On the front end of a clamp's hollow piston rod sits the piece that holds a lock screw. The screw, M8 x 10, pushes a toothed pawl down through the rod's wall onto a shank inside. It is tightened with up to 15 Nm, about 9.4 kN, from above.

All heights are from the rod's axis. The rod's seat is 11.525 mm in diameter and 16 mm long. The pawl's back is 4.9 mm wide, 16 mm long and rounded at its ends; its top is at 10.1 mm when locked, and must be able to rise by 1.1 mm. The pawl also has to fix this piece's angle on the rod.

An inductive switch with 2 mm range looks down from 22.8 mm and must see this piece pass. The housing leaves 16.2 mm of width and a roof at 22.6 mm. Yearly need: 1,500.

One block does three jobs: it carries the thread, keys to the pawl and serves as the switch's target. Steel suits all three, since an inductive switch has its full range on steel.

The bore is reamed to 11.5 mm for a press fit on the 11.525 mm seat. The lock screw tries to lift the collar off the rod, and the walls beside the bore, 1.75 mm each over 16 mm of length, take 9,400 / 56 = 168 MPa. 42CrMo4 has room for that on top of the press fit's own stress.

A keyway 5 mm wide runs the whole length and up to 11.3 mm, so the pawl clocks the collar and still has room to rise clear of the teeth. Above it the M8 thread has 10.7 mm of metal. The top stands at 22 mm, 0.8 mm under the switch. The underside is round and the sides are 15 mm apart. The outline is constant along the rod, so it is milled from flat bar and the keyway is broached.

CAD program (CadQuery, mm):

```python
"""Collar."""

import cadquery as cq

LEAD = 0.3
TARGET_H = 22
COLLAR_BORE = 11.5
COLLAR_L = 16
COLLAR_W = 15
KEYWAY_W, KEYWAY_TOP = 5, 11.3


def collar_outline():
    r = COLLAR_W / 2
    return (
        cq.Workplane("XY")
        .moveTo(r, 0)
        .lineTo(r, TARGET_H)
        .lineTo(-r, TARGET_H)
        .lineTo(-r, 0)
        .threePointArc((0, -r), (r, 0))
        .close()
    )


def collar_bore():
    r = COLLAR_BORE / 2
    return (
        cq.Workplane("XZ")
        .polyline([(0, 0), (r + LEAD, 0), (r, LEAD), (r, COLLAR_L), (0, COLLAR_L)])
        .close()
        .revolve(360, (0, 0, 0), (0, 1, 0))
    )


def collar_keyway():
    return cq.Workplane("XY").center(0, KEYWAY_TOP / 2).rect(KEYWAY_W, KEYWAY_TOP)


tap = cq.Workplane("XZ", origin=(0, TARGET_H, COLLAR_L / 2)).circle(8 / 2).extrude(TARGET_H)

collar = (
    collar_outline()
    .extrude(COLLAR_L)
    .edges("|Z and >Y")
    .fillet(1)
    .cut(collar_bore())
    .cut(tap)
    .cut(collar_keyway().extrude(COLLAR_L))
)

result = collar
```
